The last gear of a robot car's drive turns the road wheel, which hangs on its outboard end. Along the output axis from the gearbox's joint plane, outboard positive: a 14-tooth pinion (module 0.5, shifted by +0.2, axis 12.25 mm away) drives it 2.5 times slower between 4.7 and 7.95 mm, another gear turns below 4.85 mm, and a wall with a 5.55 mm bearing bore stands from 8.1 to 9.7 mm. The wheel's hub fits a 5.4 mm shaft with 3.7 mm flats from 10.8 to 18.5 mm; a 2 mm steel core comes up the middle to 13 mm, its last 5 mm squared to 1.6 mm. A held wheel gives 160 N mm, the car's weight gives 8.5 N at 28.8 mm, the gearbox leaves 9.7 mm of radius, and 12,000 are needed a year.

Gear and shaft are one acetal moulding, so the drive torque never crosses the joint with the core.

Thirty-five teeth fit the ratio and the axis distance. They are 2.6 mm wide, nearly all the height there is, because 160 / 8.75 = 18 N on one tooth gives 18.3 / (2.6 × 0.5 × 0.3) = 47 MPa, against 60 to 65 MPa for acetal.

A 7.4 mm flange stands 0.2 mm above the teeth and takes the thrust on the wall, with 0.15 mm of float. The journal is 5.4 mm. At the shoulder the wheel's weight bends the flatted section with 8.5 × 18 = 153 N mm, about 15 MPa even without the steel.

The core's socket is 0.03 mm tight, round first and then square. The square is 0.3 mm shorter than the core's, so the core stops on its tip and not on its shoulders.

CAD program (CadQuery, mm):

```python
"""Output gear."""

from math import acos, cos, degrees, pi, radians, sin, tan
import cadquery as cq

PRESS = 0.03  # by which a moulded socket is smaller than its steel shaft or pin; flats carry the torque
LEAD_IN = 0.3  # chamfer on sockets, pegs and pins
BOX_Z = 9.3
WALL = 1.2
FLOOR_Z = BOX_Z - WALL
MODULE, PRESSURE, BACKLASH = 0.5, 20, 0.1
WHEEL_TEETH = 35
SHIFT = 0.2
ADDENDUM, DEDENDUM, ROOT_H = 1.1, 1.3, 0.6  # in modules: long teeth with round roots; contact ratio 1.67, and 1.3 with all play taken up
GEAR_HUB_D, THRUST = 4.2, 0.2  # the thrust collars keep the gears' faces apart
OUTPUT_GEAR_Z = 4.95
END_FLOAT = 0.15  # at each thrust face
SHAFT_D, SHAFT_FLATS, SHAFT_END_Z, SHOULDER_Z = 5.4, 3.7, 18.5, 10.8  # TT double shaft
FLANGE_D, FLANGE_T, TIP_HOLE_D, TIP_HOLE_L = 7.4, 1, 1.4, 4
CORE_D, CORE_L, SQUARE, SQUARE_L = 2, 26, 1.6, 5  # the squared ends lie within the round, so a gear slips over them
FLANGE_Z = FLOOR_Z - END_FLOAT


def polar(r, angle):
    return r * cos(radians(angle)), r * sin(radians(angle))


def flatted(d, flats, z, height):
    """A round bar with two flats, from that height up: the shaft's end in the wheel's hub."""
    bar = cq.Workplane("XY", origin=(0, 0, z)).circle(d / 2).extrude(height)
    return bar.intersect(cq.Workplane("XY", origin=(0, 0, z)).rect(2 * d, flats).extrude(height))


def flank(teeth, shift, r):
    """Half the angle, in degrees, that an involute tooth takes up at radius r."""
    pressure = radians(PRESSURE)
    roll = acos(min(MODULE * teeth / 2 * cos(pressure) / r, 1))
    thickness = pi / 2 + 2 * shift * tan(pressure) - BACKLASH / 2 / MODULE
    return degrees(thickness / teeth + tan(pressure) - pressure - tan(roll) + roll)


def spur(teeth, shift, z, height, addendum=ADDENDUM):
    """A spur gear with fully rounded roots, with a tooth on +x."""
    pitch = MODULE * teeth / 2
    root, tip = pitch - MODULE * (DEDENDUM - shift), pitch + MODULE * (addendum + shift)
    start = max(pitch * cos(radians(PRESSURE)), root + MODULE * ROOT_H)
    middle, step = (start + tip) / 2, 360 / teeth
    foot, waist, crest = [flank(teeth, shift, r) for r in (start, middle, tip)]
    outline = cq.Workplane("XY", origin=(0, 0, z)).moveTo(*polar(start, -foot))
    for k in range(teeth):
        at = k * step
        outline = (
            outline.threePointArc(polar(middle, at - waist), polar(tip, at - crest))
            .lineTo(*polar(tip, at + crest))
            .threePointArc(polar(middle, at + waist), polar(start, at + foot))
            .threePointArc(polar(root, at + step / 2), polar(start, at + step - foot))
        )
    return outline.close().extrude(height)


def core_end(under=0, square_l=SQUARE_L):
    """One half of the core from its middle up, that much under size: round, then squared, with a chamfered tip."""
    end = cq.Workplane("XY").circle((CORE_D - under) / 2).extrude(CORE_L / 2).faces(">Z").edges().chamfer(LEAD_IN)
    around = (
        cq.Workplane("XY", origin=(0, 0, CORE_L / 2))
        .circle(CORE_D)
        .rect(SQUARE - under, SQUARE - under)
        .extrude(-square_l)
    )
    return end.cut(around)


def shaft_end(start, flange_z):
    """One end of the TT double shaft from that height up: sleeve, thrust flange, journal, flats, and the tip's hole."""
    sleeve_r = GEAR_HUB_D / 2 + 0.1 * (1 - FLANGE_T / (flange_z - start))  # where it meets the flange
    shaft = (
        cq.Workplane("XZ")
        .polyline([
            (0, start),
            (GEAR_HUB_D / 2, start),
            (sleeve_r, flange_z - FLANGE_T),
            (FLANGE_D / 2, flange_z - FLANGE_T),
            (FLANGE_D / 2, flange_z),
            (SHAFT_D / 2, flange_z),
            (SHAFT_D / 2, SHOULDER_Z),
            (0, SHOULDER_Z),
        ])
        .close()
        .revolve(360, (0, 0), (0, 1))
    )
    return (
        shaft.union(flatted(SHAFT_D, SHAFT_FLATS, SHOULDER_Z, SHAFT_END_Z - SHOULDER_Z))
        .faces(">Z").edges().chamfer(LEAD_IN)
        .faces(">Z").workplane(origin=(0, 0, SHAFT_END_Z)).hole(TIP_HOLE_D, TIP_HOLE_L)
    )


gear = spur(WHEEL_TEETH, -SHIFT, OUTPUT_GEAR_Z + THRUST, FLANGE_Z - OUTPUT_GEAR_Z - 2 * THRUST)
gear = gear.union(shaft_end(OUTPUT_GEAR_Z, FLANGE_Z))
# the round takes the bending and the square the torque; the core stops on its tip
gear = gear.cut(core_end(PRESS, SQUARE_L - LEAD_IN))
gear = gear.faces("<Z").edges(cq.selectors.RadiusNthSelector(0)).chamfer(LEAD_IN)

result = gear
```
